A 2 kg round counterweight stands beside a welding carriage, and this part hangs it there. Measure from the middle of the weight's bottom face, x away from the carriage, z up.

The weight is 70 mm across, with an M8 thread up its middle. The carriage's side is a flat face at x -58, with M6 threads at y ±10, z 26. The control box overhangs that face from z 45 upward. A hot flange passes underneath at z -11, with its rim 12 mm short of the weight's axis, and the weight must stay clear of it. The carriage gets set down hard at times, so reckon with five times the weight. Paint or plating has to survive a welding shop. Yearly need: 300.

An angle does this job: a floor under the weight and a wall against the carriage. It is laser-cut from 6 mm S235, folded once with an inside radius of 8 mm, and painted black.

The floor's underside lies at z -6, 5 mm above the flange. The M8 screw's head hangs below that, but passes 5 mm outside the rim. It is a button head, 14 mm across and 4.4 mm high, so it also ends 0.6 mm above the flange's face; a cap head, 8 mm high, would hang 3 mm below that face. The floor is 56 mm wide and ends in a half circle round the weight's axis, with a 9 mm hole for the M8 screw. The wall rises to z 39, below the box, and has two 6.6 mm holes.

At five times its weight the load is 100 N on an arm of 58 mm, or 5.8 N m. Across 56 by 6 mm that makes about 17 N/mm², so the bracket won't bend when the carriage is set down hard. The wall's face toward the weight is 17 mm from it, which leaves room for the M6 heads.

The part in CadQuery (millimetres):

```python
"""Weight bracket."""

import cadquery as cq

BASE_W = 140
DECK = 76  # top of the base plate
WEIGHT_X = 128
WEIGHT_Z = 31
PLATE_T, PLATE_BEND_R = 6, 8  # the plate's thickness and the fold's inside radius
BRACKET_W, BRACKET_SCREW_Z, BRACKET_SCREW_PITCH = 56, 57, 20
CLEARANCE = {3: 3.4, 4: 4.5, 5: 5.5, 6: 6.6, 8: 9, 10: 11}


def make_weight_bracket():
    """Origin under the counterweight's middle, on the underside."""
    wall, outer = BASE_W / 2 - WEIGHT_X, PLATE_T + PLATE_BEND_R
    under = WEIGHT_Z - PLATE_T
    height = DECK - 6 - under

    # folded plate, drawn from the side
    bracket = (
        cq.Workplane("XZ")
        .moveTo(0, 0)
        .lineTo(wall + outer, 0)
        .tangentArcPoint((wall, outer), relative=False)
        .lineTo(wall, height)
        .lineTo(wall + PLATE_T, height)
        .lineTo(wall + PLATE_T, outer)
        .tangentArcPoint((wall + outer, PLATE_T), relative=False)
        .lineTo(0, PLATE_T)
        .close()
        .extrude(BRACKET_W / 2, both=True)
    )

    # round end under the weight
    end = (
        cq.Workplane("XY")
        .moveTo(0, -BRACKET_W / 2)
        .threePointArc((BRACKET_W / 2, 0), (0, BRACKET_W / 2))
        .close()
        .extrude(PLATE_T)
    )
    weight_hole = cq.Workplane("XY").circle(CLEARANCE[8] / 2).extrude(PLATE_T)

    # screw holes through the flange
    screw_holes = (
        cq.Workplane("YZ", origin=(wall, 0, BRACKET_SCREW_Z - under))
        .rarray(BRACKET_SCREW_PITCH, 1, 2, 1)
        .circle(CLEARANCE[6] / 2)
        .extrude(PLATE_T)
    )
    return bracket.union(end).cut(weight_hole).cut(screw_holes)


result = make_weight_bracket()
```
